- Holds one sideways thruster of an underwater vehicle at the mouth of its tunnel. Needed: two a year.
- Datum: the middle of the thruster's clamp, on its horizontal axis; a runs outward along the axis, h up.
- The clamp's flat base is 80 mm along a and 150 mm high, and lies 63 mm to one side of the axis. Four M8 screws come through it at a = ±25, h = ±63.
- Below, a foot plate has its top at h = -260. It reaches from a = -66 to +80, and 120 mm to either side of the axis.
- A 6 mm grille plate stands across the axis, its outer face at a = -60.5. It may be welded to.
- Thrust: up to 0.65 kN along the axis, either way.
- Sea water to 2,500 m.

Thrust acts along the axis, so the post is a plate standing edge-on to it, where it is stiffest. At the foot it is 130 mm wide and 15 mm thick: 0.65 kN x 260 mm = 169 N m over 42,600 mm³ gives 4 MPa. Strength is not what sets the thickness. The M8 screws are, since they thread straight into the plate and want close to two diameters.

The thrust line passes 70 mm beside the plate's middle and tries to twist it with about 46 N m. A single plate is poor at that, so its inner edge is also welded to the grille wherever that has metal, and the two brace each other.

The outer edge tapers from the foot to 45 mm past the clamp's middle, just covering the clamp's base. The foot end stops 10 mm short of the foot plate's edge and leaves room for the weld. It is laser-cut from 6061-T6 plate, then tapped.

CAD program (FreeCAD, mm):

```python
"""Tunnel post. Takes a sideways thruster's clamp; the grille braces it.

x is a + 270 and y is h; the clamp's base bears on the face z = 15.
"""

import FreeCAD as App
import Part
from FreeCAD import Vector

PLATE = 15  # the post's thickness
SHELF_TOP = 775
TOWER_FLOAT_AT = (2200, 1045)
CLAMP_SCREWS = [(x, y) for x in (-63, 63) for y in (-25, 25)]
SIDEWAYS_X = 270
FOOT = (203.5, 350, -120, 120)
FOOT_T = 10
GRILLE_T = 6

STAND_H = TOWER_FLOAT_AT[1] - SHELF_TOP - FOOT_T

inner = FOOT[0] + GRILLE_T
corner = Vector(SIDEWAYS_X + 45, 85, 0)
points = [Vector(inner, -STAND_H, 0), Vector(FOOT[1] - 10, -STAND_H, 0), corner, Vector(inner, 85, 0)]
post = Part.Face(Part.makePolygon(points + points[:1])).extrude(Vector(0, 0, PLATE))

middle = corner + Vector(0, 0, PLATE / 2)
post = post.makeFillet(10, [e for e in post.Edges if e.CenterOfMass.distanceToPoint(middle) < 1e-3])

holes = [Part.makeCylinder(4, PLATE, Vector(SIDEWAYS_X + v, u, 0)) for u, v in CLAMP_SCREWS]
post = post.cut(holes)

result = post
Part.show(result)
```
